This upright post closes one edge of a drum-shaped cupboard's wall, and the curved door shuts against it. Take the door seam at the drum's face, at mid-height, as datum; the drum is 275 mm across and 375 mm high, with 0.6 mm of veneer outside. The plywood wall, between radii of 121.9 and 136.9 mm, begins 8 degrees behind the seam. Floor and ceiling discs, 17 mm thick and 120.4 mm in radius, fill the drum's ends. A loose 12 mm shelf slides through at mid-height, its underside 6.5 mm below the datum, and reaches 121 mm from the axis. The door's edge meets the post on the radial plane through the seam, where a 2 mm shadow line should show. A magnetic catch, 8.9 mm in diameter and 12 mm long, sits 16.5 mm inside the face and 30 mm up. The post may reach 40 mm into the cupboard and might have to carry 500 N alone. We build 60 a year.

The post has to be solid where the door strikes and the catch is glued in, so I make it of beech, from a bevelled strip profiled on the router. It reaches 30 mm in from the drum's face and is 30 mm wide. A rebate takes the plywood's edge, and the wood behind it gives a long glue face.

The inside is notched back to the wall's bore in three places: 17 mm at each end for the discs, and 13 mm at mid-height, which gives the shelf 1 mm of play. The shoulders at the ends also prop the ceiling disc. At a notch about 250 mm² is left, so 500 N makes 2 MPa, small for beech along the grain.

A rebate 2 mm wide and 8 mm deep forms the shadow line, and the door meets the face behind it. The 9 mm catch hole then has 4 mm of wood on either side, between the rebate and the inner chamfer.

The part in CadQuery (millimetres):

```python
"""Stop jamb. The door's edge shuts against its face; a shallow rebate leaves the seam."""

import math

import cadquery as cq

VENEER = 0.6
DRUM_D, DRUM_H = 275, 375
PLIES, PLY_T = 10, 1.5  # cross-laid and glued over a form, under the veneer
SEAM_W = 2
WALL = PLIES * PLY_T
DRUM_R = DRUM_D / 2
PLY_R = DRUM_R - VENEER
BORE_R = PLY_R - WALL
LIP_ANGLE = 8  # solid wood between a seam and the plywood
POST_W, POST_DEPTH, POST_CHAMFER, SEAM_DEPTH = 30, 30, 5, 8
DISC_T = 17
SHELF_T = 12
SHELF_PLAY = 1
SHELF_SLOT = SHELF_T + SHELF_PLAY
JAMB_NOTCHES = [(0, SHELF_SLOT), *((side * (DRUM_H - DISC_T) / 2, DISC_T) for side in (-1, 1))]
CATCH_D = 9
CATCH_L = 12
CATCH_IN, CATCH_Z = 16.5, 30  # from the drum's face, and above mid-height


def sector(inner, outer, start, end):
    def polar(radius, angle):
        return radius * math.cos(math.radians(angle)), radius * math.sin(math.radians(angle))

    middle = (start + end) / 2
    return (
        cq.Workplane("XY", origin=(-DRUM_R, 0, 0))
        .moveTo(*polar(inner, start))
        .lineTo(*polar(outer, start))
        .threePointArc(polar(outer, middle), polar(outer, end))
        .lineTo(*polar(inner, end))
        .threePointArc(polar(inner, middle), polar(inner, start))
        .close()
    )


def post(length, face, notches):
    """A solid lipping, rebated for the plywood and notched back to the bore; the seam is at the origin, its face at y = face."""
    drum = cq.Workplane("XY", origin=(-DRUM_R, 0, 0)).circle(PLY_R).extrude(length / 2, both=True)
    plywood = sector(BORE_R, DRUM_R, LIP_ANGLE, 45).extrude(length / 2, both=True)
    body = (
        cq.Workplane("XY")
        .box(POST_DEPTH, POST_W - face, length, centered=(False, False, True))
        .translate((-POST_DEPTH, face, 0))
        .edges("|Z and <X")
        .chamfer(POST_CHAMFER)
        .intersect(drum)
        .cut(plywood)
    )
    for z, notch in notches:
        body = body.cut(
            cq.Workplane("XY")
            .box(POST_DEPTH, POST_W, notch, centered=(False, False, True))
            .translate((BORE_R - DRUM_R - POST_DEPTH, 0, z))
        )
    return body


seam = cq.Workplane("XY").box(2 * SEAM_DEPTH, 2 * SEAM_W, DRUM_H)
catch = cq.Workplane("XZ", origin=(-CATCH_IN, 0, CATCH_Z)).circle(CATCH_D / 2).extrude(-CATCH_L)

result = post(DRUM_H, 0, JAMB_NOTCHES).cut(seam).cut(catch)
```
